The mast of a mobile robot stands over a slot through which a laser scanner looks out. Two feet carry it from behind the slot; this is the right one. Datum: centre line, wheel axis and floor; x outward, y ahead, z up.

Connects:
- mast spine: its flank at x 45, M8 bolts at y 230, z 296 and 400; the spine ends ahead at y 252
- chassis bridge: top at z 104, M8 nuts at x 70, y 103 and 135
- top plate: top at z 270, M6 nut at x 70, y 178

Keep clear of:
- scanner and slot: all ahead of y 153 between z 110 and 267; the slot's liner, which hangs under the top plate, slants back from x 80, y 153 to x 104, y 135
- battery: face at y 84
- deck shell: underside at z 330, behind y 202
- top plate: its opening reaches to x 90, from y 88 to 154

Load: half of 50 kg (goods, bins and tray), doubled for shock, so 490 N, centred 47 mm behind the wheel axis. Indoors. 300 a year.

The foot has to reach forward over the scanner, so I cut it as one upright 4 mm cheek in S355, with a column behind the slot, a neck over it and a head on the spine's flank. A plate on edge is stiff in the direction of the load. The laser cuts it and the brake folds two feet outward.

The neck is the weak place. It fits between top plate and deck shell, from z 278 to 326, so it is 48 mm deep. At its front end the moment is 490 N × 250 mm = 123 N m; on 4 × 48² / 6 = 1,536 mm³ that is 80 MPa.

The column is 62 mm wide and stands between scanner and battery. Its lower foot takes both M8 screws on the bridge, and a smaller one the M6 screw on the top plate. The feet end at x 86, so the lower one passes through the top plate's opening. Straight down, its front corner would catch the slot's liner by 2 mm, as the liner's edge lies at x 84 there. So the part is lowered in 15 mm nearer the centre line, and then moved outward. The head runs up to z 420, which puts the two spine bolts 104 mm apart.

The model, in CadQuery:

```python
"""Right mast foot.

The origin is the brief's, but x and y run the other way: the front is at -y, and this foot lies at -x. The left foot is drawn first and then mirrored.
"""

import cadquery as cq

MAST_SPLIT = -202
STEEL = 3
HEAVY = 4
CLEAR = {3: 3.4, 4: 4.5, 5: 5.5, 6: 6.6, 8: 9}  # clearance holes, ISO 273 medium
TOP_Z = 267
TOP_FACE = TOP_Z + STEEL
CASTOR_H = 100
FOOT_X, FOOT_FLANGE_X, FOOT_Y, FOOT_LUG_Y, FOOT_HEAD_Z, FOOT_NOSE_Y, FOOT_TOP = 45, 86, (-150, -88), (-194, -158), 326, -252, 420
FOOT_Z = CASTOR_H + HEAVY
FOOT_BOLT_X, FOOT_BOLT_Y, FOOT_LUG_BOLT_Y, SPINE_BOLTS = 70, (-135, -103), -178, [(-230, 296), (-230, 400)]


def make_left_foot():
    """One cheek of the mast foot: it stands behind the lidar slot and reaches over it to the spine."""
    (front, rear), x, corner = FOOT_Y, FOOT_X, 2 * HEAVY
    inner_corners = (
        cq.selectors.NearestToPointSelector((x + HEAVY / 2, MAST_SPLIT - 1, FOOT_HEAD_Z))
        + cq.selectors.NearestToPointSelector((x + HEAVY / 2, front, TOP_FACE + corner))
    )
    foot = (
        cq.Workplane("YZ", origin=(x, 0, 0))
        .polyline([
            (front, FOOT_Z + corner),
            (rear, FOOT_Z + corner),
            (rear, FOOT_HEAD_Z),
            (MAST_SPLIT - 1, FOOT_HEAD_Z),
            (MAST_SPLIT - 1, FOOT_TOP),
            (FOOT_NOSE_Y, FOOT_TOP),
            (FOOT_NOSE_Y, TOP_FACE + corner),
            (front, TOP_FACE + corner),
        ])
        .close()
        .extrude(HEAVY)
        .edges("|X").edges(inner_corners).fillet(4)
        .edges("|X").edges(">Z or <Y").fillet(6)
        .edges("|X").edges(">Y").edges(">Z").fillet(30)
    )
    for z, (y0, y1), holes, size in (
        (FOOT_Z, FOOT_Y, FOOT_BOLT_Y, 8),
        (TOP_FACE, FOOT_LUG_Y, [FOOT_LUG_BOLT_Y], 6),
    ):
        flange = (
            cq.Workplane("XZ", origin=(0, y1, 0))
            .moveTo(x, z + corner + 1)
            .lineTo(x, z + corner)
            .tangentArcPoint((corner, -corner))
            .lineTo(FOOT_FLANGE_X, z)
            .lineTo(FOOT_FLANGE_X, z + HEAVY)
            .lineTo(x + corner, z + HEAVY)
            .tangentArcPoint((-HEAVY, HEAVY))
            .lineTo(x + HEAVY, z + corner + 1)
            .close()
            .extrude(y1 - y0)
        )
        bolts = (
            cq.Workplane("XY", origin=(0, 0, z))
            .pushPoints([(FOOT_BOLT_X, y) for y in holes])
            .circle(CLEAR[size] / 2)
            .extrude(HEAVY)
        )
        foot = foot.union(flange).cut(bolts)
    spine_bolts = (
        cq.Workplane("YZ", origin=(x, 0, 0))
        .pushPoints(SPINE_BOLTS)
        .circle(CLEAR[8] / 2)
        .extrude(HEAVY)
    )
    return foot.cut(spine_bolts)


result = make_left_foot().mirror("YZ")
```
